The part closes most of one end of a wire grid in an ion gauge, so that fewer ions escape along the axis. Both ends take the same part: two per gauge, 4,000 a year.

The grid is a helix of 0.2 mm wire, 8 mm across on its centreline. Put the datum where its axis meets the end of the winding. Two tantalum posts, 1 mm thick, run parallel to the axis at x = ±4.58 mm and continue at least 3.5 mm past the end. They carry the part and share its 180 V.

At one end a 0.2 mm collector wire at 0 V passes along the axis and must not be touched. Hot filaments of 0.125 mm wire stand at y = ±6.7 mm, at up to 1,500 °C; keep at least 2 mm from them.

It works in high vacuum, is baked at 200 °C, and bears no load but its own weight.

A filament at 1,500 °C stands close by, so I use tantalum, which melts near 3,000 °C and spot welds to posts of the same metal. The cap is laser cut from 0.3 mm sheet and bent.

Its disc is 8.4 mm across, to cover the 8.2 mm outside of the grid, and stays 2.4 mm from the filaments. A full disc would run into the posts, whose inner faces are 4.08 mm from the axis. Flats 6 mm apart avoid that and free the two tabs for bending.

The tabs measure 8.16 mm over their outer faces, so they lie against the posts. Each is 2 mm wide and 2.4 mm high, of which 1.6 mm is straight beyond the bend and can take the welding tip.

A 2.4 mm centre hole leaves 1.1 mm round the collector wire. There are also two slots of 3 x 1.2 mm. The narrowest web, between hole and slot, is 0.8 mm, well over the sheet's thickness.

The part in FreeCAD (millimetres):

```python
"""Grid cap. Its tabs lie against the posts, and are spot welded to them.

The origin is on the grid's axis, in the disc's face towards the grid, and sits 0.5 mm past the end of the winding.
Z points away from the grid, and so do the tabs.
"""

import math

import FreeCAD as App
import Part
from FreeCAD import Vector

WIRE, FOIL, FOIL_R, SET_DOWN = 0.2, 0.3, 0.5, 0.02  # resistance-welded wires sink into each other by SET_DOWN
GRID_D = 8
POST_D = 1
POST_X = (GRID_D + WIRE + POST_D) / 2 - SET_DOWN
CAP_D = 8.4
CAP_W = 6
CAP_HOLE = 2.4
CAP_SLOT = (3, 1.2)
CAP_SLOT_PITCH = 5.2
TAB_SPAN, TAB_W, TAB_H = 2 * POST_X - POST_D, 2, 2.4


def foil_legs(span, width, height):
    """Two legs bent up from foil, span apart outside."""
    x, y = span / 2, -width / 2
    r = FOIL_R + FOIL
    c = math.sqrt(0.5)
    foot_out, foot_in = Vector(x - r, y, 0), Vector(x - r, y, FOIL)
    bend_out, bend_in = Vector(x, y, r), Vector(x - FOIL, y, r)
    top_out, top_in = Vector(x, y, height), Vector(x - FOIL, y, height)
    mid_out = Vector(x - r + r * c, y, r - r * c)
    mid_in = Vector(x - r + FOIL_R * c, y, r - FOIL_R * c)
    profile = Part.Wire([
        Part.Arc(foot_out, mid_out, bend_out).toShape(),
        Part.LineSegment(bend_out, top_out).toShape(),
        Part.LineSegment(top_out, top_in).toShape(),
        Part.LineSegment(top_in, bend_in).toShape(),
        Part.Arc(bend_in, mid_in, foot_in).toShape(),
        Part.LineSegment(foot_in, foot_out).toShape(),
    ])
    leg = Part.Face(profile).extrude(Vector(0, width, 0))
    return [leg, leg.mirror(Vector(0, 0, 0), Vector(1, 0, 0))]


def slot(length, width, height, y):
    """A slot along x, length overall, centred at y."""
    r = width / 2
    x = length / 2 - r
    a, b = Vector(-x, y - r, 0), Vector(x, y - r, 0)
    c, d = Vector(x, y + r, 0), Vector(-x, y + r, 0)
    profile = Part.Wire([
        Part.LineSegment(a, b).toShape(),
        Part.Arc(b, Vector(x + r, y, 0), c).toShape(),
        Part.LineSegment(c, d).toShape(),
        Part.Arc(d, Vector(-x - r, y, 0), a).toShape(),
    ])
    return Part.Face(profile).extrude(Vector(0, 0, height))


def cap_floor(span):
    """The flat part of a grid cap, as long as span over its tabs."""
    floor = Part.makeCylinder(CAP_D / 2, FOIL)
    floor = floor.common(Part.makeBox(CAP_W, 2 * CAP_D, FOIL, Vector(-CAP_W / 2, -CAP_D, 0)))
    floor = floor.fuse(Part.makeBox(span, TAB_W, FOIL, Vector(-span / 2, -TAB_W / 2, 0))).removeSplitter()
    floor = floor.cut(Part.makeCylinder(CAP_HOLE / 2, FOIL))
    for y in (-CAP_SLOT_PITCH / 2, CAP_SLOT_PITCH / 2):
        floor = floor.cut(slot(*CAP_SLOT, FOIL, y))
    return floor


cap = cap_floor(TAB_SPAN - 2 * (FOIL_R + FOIL))
cap = cap.fuse(foil_legs(TAB_SPAN, TAB_W, TAB_H)).removeSplitter()

result = cap
Part.show(result)
```
